Between a ceiling fan's swivel ball and its motor coupling, this part carries 450 N of pull, 1.5 N m of torque and up to 9.3 N m of bending, and four leads of up to 2 mm and a 1.5 mm rope run through it. Measured up from the floor of the coupling's 27.5 mm bore, which is 29 mm deep, a 6 mm cross pin sits at 13 mm and two M4 screws press from the sides at 21 mm, square to the pin; in the ball, whose bore is at least 27.4 mm and whose top is at 177.3 mm, a second 6 mm pin lies parallel to the first at 168.3 mm, and a 2.9 mm screw points inward at 173.3 mm, 45 degrees from the pins. It is seen from the room, and 50,000 are needed a year.

Stock S235 pipe, 26.9 mm outside with a 2 mm wall, slides into both bores and needs only sawing, drilling, deburring and powder coat. Both ends and all holes must be deburred inside as well as outside, since a sharp edge would cut into the leads and the rope.

It is 176.3 mm long. Its lower end stays 1 mm above the coupling's floor, so the holes for the pin, which carries the weight, line up before the pipe bottoms, and its top is flush with the ball. Two 6.4 mm cross holes lie 12 and 167.3 mm from the lower end. A 3.4 mm hole through one wall, at 172.3 mm, takes the ball screw's end.

Strength does not set the size. At a cross hole 131 mm² of steel remain, so 450 N gives 3.4 MPa, and 9.3 N m of bending adds about 15 MPa. The room for wiring matters more: the 22.9 mm bore leaves 8.4 mm on each side of a 6 mm pin.

CAD program (CadQuery, mm):

```python
"""Downrod, upright, its lower end at z = 0, which is 1 mm above the coupling's floor.

The Z_ constants are heights in the whole fan, from another origin.
"""

from math import radians, sin, tan
import cadquery as cq

M3 = 3.4
SHEET = 0.8
Z_CANOPY = 340
BRACKET_T = 2.5
Z_BRACKET = Z_CANOPY + SHEET
SEAT_TOP_D = 44.5
SEAT_CONE = 60
BALL_R = 25
BALL_TOP = 7.5
BALL_PIN_Z = -1.5
BALL_SCREW_Z = 3.5
BALL_BOSS_R = 20
BALL_BOSS_TURN = 45
BALL_UP = BRACKET_T + BALL_R / sin(radians(SEAT_CONE / 2)) - SEAT_TOP_D / 2 / tan(radians(SEAT_CONE / 2))
Z_BALL = Z_BRACKET + BALL_UP
ROD_D = 26.9
ROD_WALL = 2
PIN_HOLE = 6.4
CLEVIS_UP = 12
ROD_SEAT = 27
Z_SOCKET = 158
Z_ROD = Z_SOCKET + ROD_SEAT + 1  # the pin carries, clear of the socket's floor
ROD_L = Z_BALL + BALL_TOP - Z_ROD

ROD_PINS = CLEVIS_UP, ROD_L - BALL_TOP + BALL_PIN_Z

pins = (
    cq.Workplane("YZ")
    .pushPoints([(0, z) for z in ROD_PINS])
    .circle(PIN_HOLE / 2)
    .extrude(ROD_D, both=True)
)

# takes the screw's end
screw = (
    cq.Workplane("XZ", origin=(0, 0, ROD_L - BALL_TOP + BALL_SCREW_Z))
    .circle(M3 / 2)
    .extrude(BALL_BOSS_R)
    .rotate((0, 0, 0), (0, 0, 1), BALL_BOSS_TURN)
)

rod = (
    cq.Workplane("XY")
    .circle(ROD_D / 2)
    .circle(ROD_D / 2 - ROD_WALL)
    .extrude(ROD_L)
    .cut(pins)
    .cut(screw)
)

result = rod
```
